- Presses a solar module's frame onto a round rail, 40 in diameter, and earths it to the rail.
- Datum: the centreline of an M6 square U-bolt that straddles the rail from above, legs 47 apart, with inner corners of radius 3. Heights are from the rail's top.
- The frame's bottom lip lies on the rail, 2 thick. It starts 26 from the datum; the frame's upright wall is at 39.
- The module's back is 28 up.
- The frame is anodised, which insulates.
- The U-bolt pulls down with about 5 kN. Wind lifts a holding point with up to 0.5 kN.
- Fitted by hand in the field, outdoors ever after.
- Sixty per tracker, so 18,000 a year.

18,000 a year pays for a progressive die, so the clip is one strip of S355, 5 thick and 70 wide, pierced, toothed, joggled and parted.

It works as a lever. The heel rests on the rail 11 behind the U-bolt; the toe reaches 35 ahead, 9 over the lip and still 4 short of the frame's wall. Of the bolt's 5 kN the toe gets 5 x 11 / 46 = 1.2 kN, more than twice the wind's lift.

A joggle of 2.5 raises the toe over the lip, and the toe then droops 5 degrees. Its points hang about 1.5 above the rail, less than the lip's 2, so they meet the lip first and bite. Six teeth pierce the anodising and make the earth contact. Zinc flake keeps them sharp, and the clips are not tumbled.

Two slots, 10.5 x 6.6, let the U-bolt's legs through and clear its bends.

CAD program (OpenSCAD, mm):

```openscad
// Module clip. The heel lies on the rail; the toe is joggled up over the frame's lip, and its teeth slant down into it.

$fn = 96;
eps = 0.01;

FRAME_T = 2;
CLIP_W = 70;
CLIP_T = 5;
CLIP_HEEL = 11;
CLIP_FLAT = 13;
CLIP_TOE = 12;
CLIP_ANGLE = 15;
CLIP_JOGGLE = FRAME_T + 0.5;
CLIP_DROOP = 5;  // the toe slants down to less than the frame's lip, and so squeezes it
CLIP_TEETH = 6;
CLIP_TOOTH = 4;
CLIP_BEND = 1.5 * CLIP_T;  // bend radius at mid-thickness
CLIP_CORNER = CLIP_FLAT + CLIP_BEND * tan(CLIP_ANGLE / 2);
CLIP_CREST = [CLIP_CORNER + CLIP_JOGGLE / tan(CLIP_ANGLE), CLIP_T / 2 + CLIP_JOGGLE];  // (y, z)
CLAMP_LEGS = 47;
CLIP_SLOT_L = 10.5;
CLIP_SLOTS = CLAMP_LEGS - 3.5;
CLEAR_M6 = 6.6;

function polar(r, a) = r * [cos(a), sin(a)];

function arc(centre, r, a0, a1, steps = 12) =
    [for (i = [0 : steps]) centre + polar(r, a0 + (a1 - a0) * i / steps)];

// (x, y) along the toe's toothed edge.
function clip_teeth(tip) =
    [for (k = [0 : 2 * CLIP_TEETH])
        [CLIP_W * (k / CLIP_TEETH - 1) / 2, tip - CLIP_TOOTH * (1 - k % 2)]];

// Side view, (y, z): a strip of even thickness with two bends.
module clip_profile() {
    r_in = CLIP_BEND - CLIP_T / 2;
    r_out = CLIP_BEND + CLIP_T / 2;
    up = 90 + CLIP_ANGLE;    // normal of the joggle
    down = 90 - CLIP_DROOP;  // normal of the toe
    low_bend = [CLIP_FLAT, CLIP_T / 2 + CLIP_BEND];
    high_bend = CLIP_CREST - polar(CLIP_BEND / cos((up - down) / 2), (up + down) / 2);
    toe = CLIP_CREST + polar(CLIP_TOE + 1, -CLIP_DROOP);

    polygon(concat(
        [[-CLIP_HEEL, 0]],
        arc(low_bend, r_out, -90, up - 180),
        arc(high_bend, r_in, up, down),
        [toe - polar(CLIP_T / 2, down), toe + polar(CLIP_T / 2, down)],
        arc(high_bend, r_out, down, up),
        arc(low_bend, r_in, up - 180, -90),
        [[-CLIP_HEEL, CLIP_T]]
    ));
}

module teeth_cutter() {
    side = CLIP_W / 2 + 1;
    root = CLIP_TOE - CLIP_TOOTH;
    translate([0, CLIP_CREST[0], CLIP_CREST[1]])
        rotate([-CLIP_DROOP, 0, 0])
            linear_extrude(2 * CLIP_T, center = true)
                polygon(concat(
                    [[-side, root]],
                    clip_teeth(CLIP_TOE),
                    [[side, root], [side, 2 * CLIP_TOE], [-side, 2 * CLIP_TOE]]
                ));
}

module slot(length, width) {
    hull()
        for (s = [-1, 1])
            translate([s * (length - width) / 2, 0])
                circle(d = width);
}

difference() {
    rotate([90, 0, 90])
        linear_extrude(CLIP_W, center = true)
            clip_profile();

    teeth_cutter();

    // the slots clear the U-bolt's bends
    for (s = [-1, 1])
        translate([s * CLIP_SLOTS / 2, 0, -eps])
            linear_extrude(CLIP_T + 2 * eps)
                slot(CLIP_SLOT_L, CLEAR_M6);
}
```
